Inside a robot's head, a 17 g ultrasonic module has to be held from behind, and the helmet needs something to screw into.

Datum: the middle one of the module's three screw holes, on its flat back. The others are 15 to each side, for 2 mm tapping screws. The module is 43 wide. A cable plug enters the same back face, with its upper edge 5.7 below the line of holes.

The helmet and the face plate overlap at the temples. The inner faces of that pair are 51.2 apart, and an M2.5 screw comes through each side 6.5 forward of the datum, at the height of the holes. From 10.4 forward of the datum, the face plate bends inward. There is no load beyond the module's weight and a pupil's hand on the helmet. Quantity: 1,000 a year.

One strip can do both jobs: hold the module and give the helmet its threads. It is a U of 1.52 mm aluminium, laser-cut with two bends.

The strip is 10 mm high. Centred on the screw holes it reaches 5 mm down, which leaves 0.7 mm above the cable plug. Its three holes are 2.4 mm, so the module can settle sideways when the ears are drawn against the face plate.

The ears are 51.2 mm apart outside, to meet the face plate with no gap. They run 10.3 mm forward along the module, far enough to surround the helmet screw. The sheet would hold only about three turns of M2.5, so each ear has a pressed-in nut on its inner face. The nut stands 1.5 mm proud and still clears the 43 mm module by about 1 mm.

The nut sits too near the ear's end to be pressed in freely: its hole is centred 3.8 mm from that edge, and a nut of this size needs 4.8 mm, or the edge bulges and grips it less. The ear can't grow by the missing 1 mm, because the face plate's bend starts just beyond it. So each nut is pressed in with the strip in a fixture, whose stop bears against the ear's end and holds the edge while the nut goes in. The ears are alike, so one fixture serves both: the strip is turned round for the second nut.

The part in OpenSCAD (millimetres):

```openscad
/* Sensor bracket. Holds the rangefinder by its three mounting holes; its nuts take the helmet's screws

The origin is at the middle hole, on the strap's rear face; y points up and z forward, so the module's back lies at z = SHEET. */

$fn = 96;
eps = 0.1;

SHEET = 1.52;
COVER = 1.21;
CORNER = 1.5;
M2_WIDE = 2.4;
CLINCH_HOLE = 4.2;
HEAD_HALF = 28;
EAR_SCREW = [-17.5, 42];
SONAR_BACK = 11;
SONAR_HOLES = [for (x = [-15, 0, 15]) [x, EAR_SCREW[1]]];
SONAR_HALF = HEAD_HALF - 2 * COVER;
SONAR_STRAP = 10;
SONAR_EAR = 11.8;

// From a bend's outside corner to where the flat begins.
BEND = 2 * SHEET;

// The room between the ears, with bends of radius r at its floor.
module trough(r, top) {
    middle = SONAR_HALF - BEND;
    hull() {
        for (hand = [1, -1])
            translate([hand * middle, BEND]) circle(r);
        translate([-middle - r, BEND]) square([2 * (middle + r), top - BEND]);
    }
}

// The strap and its two ears, seen along y.
module section() {
    difference() {
        trough(BEND, SONAR_EAR + eps);
        trough(BEND - SHEET, SONAR_EAR + 2 * eps);
    }
}

// A plain flange with rounded corners.
module tab(width, height, hole, at) {
    difference() {
        hull() {
            translate([-width / 2, -eps]) square([width, eps]);
            for (end = [-1, 1])
                translate([end * (width / 2 - CORNER), height - CORNER]) circle(CORNER);
        }
        translate(at) circle(d = hole);
    }
}

difference() {
    intersection() {
        rotate([90, 0, 0])
            linear_extrude(SONAR_STRAP + 2 * eps, center = true)
                section();
        // Each nut is pressed in with a stop against the ear's end, which is only 3.8 from the middle of the hole
        rotate([90, 0, 90])
            linear_extrude(2 * (SONAR_HALF + eps), center = true)
                tab(SONAR_STRAP, SONAR_EAR, CLINCH_HOLE, [0, SHEET - SONAR_BACK - EAR_SCREW[0]]);
    }
    for (p = SONAR_HOLES)
        translate([p[0], 0, -eps]) cylinder(d = M2_WIDE, h = SHEET + 2 * eps);
}
```
